On a tracked robot, a chain drives the rear axle, which turns in a swing arm. As the chain wears, the axle must move up to 4 mm along the arm. Design the housing for the axle's outer bearing, which also allows this shift. The inner bearing's housing will move in step.

Datum: the outer face of the arm's outer plate.

- Plate: 6 mm thick, bore 51.05 mm, with twelve M5 threads evenly spaced on a 61 mm circle.
- Bearing: 20 x 42 x 12, lying from 6 to 18 mm inboard. It must be free to slide a little endways, as the other one locates the axle.
- A 32 mm sprocket hub passes through, on the axle.
- Chain: its plates run 8 mm outboard.
- Track sprocket: its 40 mm hub begins 20 mm inboard.

Peak radial load is 3.1 kN, shock included. There is chain grease and some grit. 400 a year.

A sliding housing would need a slot and a jack screw. I put the bearing's seat 2 mm off the centre of a round spigot instead: turned half round, it moves the axle 4 mm, and the plate's bore still carries the load all round.

The spigot is 51 mm across and 18 mm long, so it reaches through the plate and around the bearing. Its thinnest wall is 2.5 mm. It presses on the plate with 3,100 / (51 x 6) = 10 MPa. The bearing sits inboard of the plate, so the flange's screws take the tilt.

Four curved slots in the flange span 30° of screw travel, the same as the threads' spacing. So the ring can be clamped at any angle by moving on to the next threads. The flange is 3 mm thick; with low button heads it stands out 5.8 mm, clear of the chain.

The seat is a sliding fit, 12.6 mm deep, which gives 0.6 mm of float. A 37 mm bore clears the hub. Ring and flange are turned; the off-centre seat and slots are milled. The outside is anodised.

CAD program (CadQuery, mm):

```python
"""Bearing ring. Its spigot sits in the outer arm; the live axle's outer bearing floats in it.
z points outboard from the spigot's inboard end; the outer face of the arm's outer plate is at z = 18."""

import math
import cadquery as cq


def polar(length, angle, start=(0, 0)):
    return (start[0] + length * math.cos(math.radians(angle)), start[1] + length * math.sin(math.radians(angle)))


CLEAR = {3: 3.4, 4: 4.5, 5: 5.5, 6: 6.6, 8: 8.5, 10: 11, 12: 12.5}
LEAD_IN = 0.5
BEARINGS = {"6201": (12, 32, 10, 18.4), "6004": (20, 42, 12, 27), "6005": (25, 47, 12, 32)}  # bore, outside, width, inner ring
FLOATING_SEAT = {size: outside + 0.012 for size, (_, outside, _, _) in BEARINGS.items()}  # H7
BEARING_FLOAT = 0.6
BEARING_W = BEARINGS["6005"][2]
ARM_T = 6
CAP_D = 72
CAP_SPIGOT = 51
CAP_PCD = 61
ECCENTRIC, CAP_STEP = 2, 30
RING_T = 3
RING_BORE = 37
CAP_ANGLES = range(0, 360, 90)
RING_SPIGOT_L = BEARING_W + ARM_T


def curved_slot(width, height):
    """A slot along the pitch circle, centred on +x."""
    r, end = CAP_PCD / 2, CAP_STEP / 2
    inner, outer = r - width / 2, r + width / 2
    return (
        cq.Workplane("XY")
        .moveTo(*polar(inner, -end))
        .threePointArc(polar(inner, 0), polar(inner, end))
        .threePointArc(polar(width / 2, end + 90, polar(r, end)), polar(outer, end))
        .threePointArc(polar(outer, 0), polar(outer, -end))
        .threePointArc(polar(width / 2, -end - 90, polar(r, -end)), polar(inner, -end))
        .close()
        .extrude(height)
    )


seat, floor, top = FLOATING_SEAT["6004"], BEARING_W + BEARING_FLOAT, RING_SPIGOT_L + RING_T

# A turned flange with four curved slots, and a bearing's seat that lies off its centre.
flange = (
    cq.Workplane("XY", origin=(0, 0, RING_SPIGOT_L))
    .circle(CAP_D / 2)
    .extrude(RING_T)
    .faces(">Z")
    .edges()
    .chamfer(LEAD_IN)
)
spigot = cq.Workplane("XY").circle(CAP_SPIGOT / 2).extrude(RING_SPIGOT_L)
bearing_seat = cq.Workplane("XY", origin=(ECCENTRIC, 0, 0)).circle(seat / 2).extrude(floor)
bore = cq.Workplane("XY", origin=(ECCENTRIC, 0, 0)).circle(RING_BORE / 2).extrude(top)

result = spigot.union(flange).cut(bearing_seat).cut(bore).faces("<Z").edges().chamfer(LEAD_IN)

slot = curved_slot(CLEAR[5], top)
for angle in CAP_ANGLES:
    result = result.cut(slot.rotate((0, 0, 0), (0, 0, 1), angle))
```
